The gripper's hose can rub and knock against the side of a robot's forearm, near the wrist. A guard is wanted there. Zero is the rear screw line; x runs forward.

- It sits on a flat pad, x −13 to 87 and 44 mm high, 74 mm from the forearm's axis.
- Three M6 threads: two at x 0, 12 mm above and below the pad's middle, and one at x 72 on the middle.
- The rear pair also holds the foot of a hose bracket, 36 mm wide, which lies on top of the guard and needs a flat seat.
- In front, a round collar of Ø144 on the forearm's axis runs from x 123 to 178. The guard covers its side without touching it.
- It withstands a push of 100 N at its front end.
- Indoors, dusty, some splashes. 300 a year.

A flat plate does all of this, so it is laser-cut from 3 mm S235 and needs no bend. Tumbling takes the sharp edges off, which matters beside a rubber hose, and paint keeps off rust.

The pad stands 74 mm from the axis and the collar's radius is 72, so a plate lying flat on the pad passes the collar with 2 mm to spare. It reaches from x −18 to 174, nearly the collar's full length, and is 62 to 68 mm high. Its outline slopes down towards the front, and the corners are rounded by 6 mm.

The front 87 mm are unsupported beyond the pad. A push of 100 N there bends the plate with 8.7 N m; at 68 × 3 mm that is 85 MPa, well under the yield of 235.

Three Ø6.6 holes match the threads. The bracket's foot lies directly on the plate, and the same two screws hold both.

The model, in build123d:

```python
"""Hose guard, drawn flat: x runs forward, with the rear screw line at 712; y runs up from the forearm's axis, which is 7 below the pad's middle. The face at z = 3 lies on the pad."""

import math
from collections import namedtuple
from build123d import *

WAYS = {"+X": (1, 0, 0), "-X": (-1, 0, 0), "+Y": (0, 1, 0), "-Y": (0, -1, 0), "+Z": (0, 0, 1), "-Z": (0, 0, -1)}
Holes = namedtuple("Holes", "way level spots d depth tap seat rise ream", defaults=(0, 0, 0, False))
COARSE = {3: 0.5, 4: 0.7, 5: 0.8, 6: 1, 8: 1.25, 10: 1.5, 12: 1.75, 16: 2, 20: 2.5}


def tapped(way, level, spots, d, depth, through=0, pitch=0):
    """Tapped holes: drilled three pitches deeper than the thread, or through so much metal."""
    pitch = pitch or COARSE[d]
    return Holes(way, level, spots, round(d - pitch, 1), through or depth + 3 * pitch, (d, pitch, depth))


CENTRE = (0, 0)
PLATE_T = 3
GUIDE_X = 712


def on(way, level, spot=CENTRE):
    """The plane of a face that looks that way, with its origin at the spot."""
    at = list(spot)
    at.insert("XYZ".index(way[1]), level)
    return Plane(tuple(at), x_dir=(0, 1, 0) if way[1] == "X" else (1, 0, 0), z_dir=WAYS[way])


def at(way, level, spot=CENTRE):
    return on(way, level, spot).location


def places(holes, lift=0):
    return [at(holes.way, holes.level, spot) * Pos(0, 0, lift) for spot in holes.spots]


def half(points, plane=Plane.XY):
    """Sketch of a half section (radius, z) beside the plane's normal."""
    return Face(Wire.make_polygon([plane.from_local_coords((r, 0, z)) for r, z in points]))


def outline(points, plane=Plane.XY):
    """Sketch of a polygon whose corners (u, v, radius) may be rounded."""
    flat, bends = [Vector(p[0], p[1]) for p in points], []
    for a, p, b, given in zip(flat[-1:] + flat, flat, flat[1:] + flat[:1], points):
        u, v, r = (a - p).normalized(), (b - p).normalized(), given[2] if len(given) > 2 else 0
        angle = math.radians(u.get_angle(v)) / 2
        bends.append([p + u * (r / math.tan(angle)), p + (u + v).normalized() * (r / math.sin(angle) - r), p + v * (r / math.tan(angle))] if r else [p])
    edges = []
    for bend, following in zip(bends, bends[1:] + bends[:1]):
        edges += [Edge.make_three_point_arc(*bend)] if len(bend) > 1 else []
        edges.append(Edge.make_line(bend[-1], following[0]))
    return plane * Face(Wire(edges))


def drill(*patterns, frame=Location()):
    """Patterns of plain, counterbored, reamed or tapped holes."""
    for holes in patterns:
        r = holes.d / 2
        wall = [(r, -holes.depth), (r, 0)]
        if holes.tap:
            d, _, length = holes.tap
            wall = [(r, -holes.depth), (r, -length)] * (length < holes.depth) + [(d / 2, -length), (d / 2, 0)]
        if holes.seat:
            wall += [(holes.seat / 2, 0), (holes.seat / 2, holes.rise)]
        cutter = Solid.revolve(half([(0, -holes.depth), *wall, (0, holes.rise)]), 360, Axis.Z)
        add([frame * place * cutter for place in places(holes)], mode=Mode.SUBTRACT)


GUARD_Y, GUARD = 74, [(694, -24, 6), (800, -36, 6), (886, -50, 6), (886, 14, 6), (800, 32, 6), (694, 38, 6)]  # hose guard
GUARD_TAPS = tapped("+Y", GUARD_Y, [(GUIDE_X, 19), (GUIDE_X, -5), (784, 7)], 6, 14)


def through(thickness, spots, d):
    return Holes("+Z", thickness, spots, d, thickness)


with BuildPart() as guard:
    extrude(outline(GUARD), PLATE_T)
    drill(through(PLATE_T, GUARD_TAPS.spots, 6.6))

result = guard.part
```
